- Two of these hold the bottom roller of a rubber track under the track frame of a small demolition robot.
- Datum: the roller's axis. The frame is a channel, open below, with side walls 132.6 mm apart inside. Their lower edges are 25 mm above the axis.
- The roller is 100 mm long and 124 mm across. It turns on a fixed axle between the two hangers; an M16 bolt enters each end of the axle.
- The belt's inner face runs 62 mm below the axis.
- Load, when the machine rocks over a kerb on one roller: 5.6 kN upward on each hanger, with 2.8 kN sideways in a turn.
- Wet rubble and grit.
- 600 a year.

The hanger has to reach from the frame's wall down to the axle and stay stiff sideways. I cut it from 12.7 mm S355 plate by laser and weld it flat against the inside of the wall. That leaves 3.6 mm between hanger and roller.

The shape is a triangle with round corners. It is 126 mm wide at the top, where it laps 48 mm up the wall for long welds, and narrows to a 30 mm radius round the axle. Its lowest point is 32 mm above the belt.

The side load bends it most at the wall's lower edge, where it is 90 mm wide: 2,800 N x 25 mm / 2,420 mm³ = 29 MPa. The upward load is smaller still in effect.

The bolt hole is drilled in a jig to 16.5 mm, closer than the usual 17.5 mm, so that the roller sits square to the belt.

The part in CadQuery (millimetres):

```python
"""Roller hanger. x runs along the track and y up from the floor, so the roller's axis is at (0, 130); the plate lies on z = 0."""

import math
import cadquery as cq

T13 = 12.7
WHEEL_R = 118
AXLE_Z = 186  # axles of the track's end wheels, above the floor, while the robot's legs hold the tracks 30 off it
ROLLER_R = 62
ROLLER_AT = (0, AXLE_Z - WHEEL_R + ROLLER_R)
AXLE_HOLE = 16.5

BOSS_R = 30
EAR_X, EAR_Y, EAR_R = 55, 195, 8


def polar(centre, radius, angle):
    return (centre[0] + radius * math.cos(angle), centre[1] + radius * math.sin(angle))


def mirrored(point):
    return (-point[0], point[1])


# direction of the normal to the right flank, which is tangent to the boss and the ear
rise = EAR_Y - ROLLER_AT[1]
normal = math.atan2(rise, EAR_X) - math.acos((BOSS_R - EAR_R) / math.hypot(EAR_X, rise))

ear = (EAR_X, EAR_Y)
flank_low = polar(ROLLER_AT, BOSS_R, normal)
flank_high = polar(ear, EAR_R, normal)
ear_middle = polar(ear, EAR_R, (normal + math.pi / 2) / 2)
ear_top = (EAR_X, EAR_Y + EAR_R)

result = (
    cq.Workplane("XY")
    .moveTo(*flank_low)
    .lineTo(*flank_high)
    .threePointArc(ear_middle, ear_top)
    .lineTo(*mirrored(ear_top))
    .threePointArc(mirrored(ear_middle), mirrored(flank_high))
    .lineTo(*mirrored(flank_low))
    .threePointArc((0, ROLLER_AT[1] - BOSS_R), flank_low)
    .close()
    .moveTo(*ROLLER_AT)
    .circle(AXLE_HOLE / 2)
    .extrude(T13)
)
```
